- One of two blades on a model helicopter's tail rotor. It has to push equally well to either side.
- Datum: the M1.6 screw on which it hangs, 17.5 mm from the rotor's axis. It must be able to swing about the screw when it hits something.
- The grip has a slot 2.55 mm wide, with its floor 4.5 mm inward of the screw and its end 3 mm outward.
- A 6.02 mm bore runs lengthwise through the grip and past the screw, so the screw is unsupported across that width.
- Tip: no more than 52 mm from the screw.
- At top speed the blade pulls on the screw with about 71 N: it weighs 1.22 g, and its centre of mass is 38 mm from the rotor's axis. Together the two blades give 1.7 N of thrust at 11,800 rpm.
- It breaks often: 2,000 a year plus spares.

Frequent breakage and a curved section call for moulding, and PA6 is tough enough to survive light strikes.

The section is symmetric and untwisted, so it works the same both ways. The tip is 48 mm from the screw. The chord grows to 17.6 mm at 10 mm from the screw and tapers to 14 mm near the tip, with the thickness falling from 2 to 1.5 mm to keep the outer part light.

The root is a disc, 8 mm across and 2.4 mm thick, which turns in the slot. A 5.9 mm ball round the screw fills the grip's bore. It spreads the pull along the screw, so that the screw bends less, and it still lets the blade swing. Pressure on the hole falls from 18.5 MPa on the disc alone to 7.5 MPa.

Just outside the disc the section is about 17 mm², so the pull stresses it to 4.2 MPa.

The model, in FreeCAD:

```python
"""Tail blade. About its bolt, along z, leading edge toward +x."""

import FreeCAD as App
import Part
from FreeCAD import Vector

STACK_BORE = 6.02
TAIL_ROTOR_R = 65.5
TAIL_BOLT = 17.5
TAIL_BLADE_T = 2.4
Y = Vector(0, 1, 0)
LEAD = 0.3


def aerofoil(nose, chord, thick, z, tail=0.6):
    """A symmetric section with its leading edge at x = nose and its blunt trailing edge toward -x."""
    half = lambda f: 5 * thick * (0.2969 * f ** 0.5 - 0.126 * f - 0.3516 * f ** 2 + 0.2843 * f ** 3 - 0.1036 * f ** 4) + tail / 2 * f ** 2
    steps = [k / 7 for k in range(8)]
    upper, lower = ([Vector(nose - chord * t * t, s * half(t * t), z) for t in steps] for s in (1, -1))
    top, bottom = Part.BSplineCurve(), Part.BSplineCurve()
    top.interpolate(Points=upper, Parameters=steps)
    bottom.interpolate(Points=lower[::-1], Parameters=steps)
    return Part.Wire([top.toShape(), Part.LineSegment(upper[-1], lower[-1]).toShape(), bottom.toShape()])


span = TAIL_ROTOR_R - TAIL_BOLT
blade = Part.makeLoft([aerofoil(nose, chord, thick, z, edge) for z, nose, chord, thick, edge in (
    (2, 4.2, 8.6, 1.8, 1.5), (6.5, 5.4, 11.5, 1.9, 1.3), (10, 5.8, 17.6, 2, 0.6), (span - 6, 6, 14, 1.5, 0.6), (span - 2, 5, 12.6, 1.3, 0.6), (span, 3, 10.4, 1.1, 0.6))], True, True)

root = Part.makeCylinder(4, TAIL_BLADE_T, Vector(0, -TAIL_BLADE_T / 2, 0), Y)
root = root.makeChamfer(LEAD, [e for e in root.Edges if isinstance(e.Curve, Part.Circle)])
ball = Part.makeSphere((STACK_BORE - 0.12) / 2, Vector(0, 0, 0), Y)  # fills the grip's bore under the bolt
bolt_hole = Part.makeCylinder(1.75 / 2, 8, Vector(0, -4, 0), Y)

result = blade.fuse(root).fuse(ball).cut(bolt_hole).removeSplitter()
Part.show(result)
```
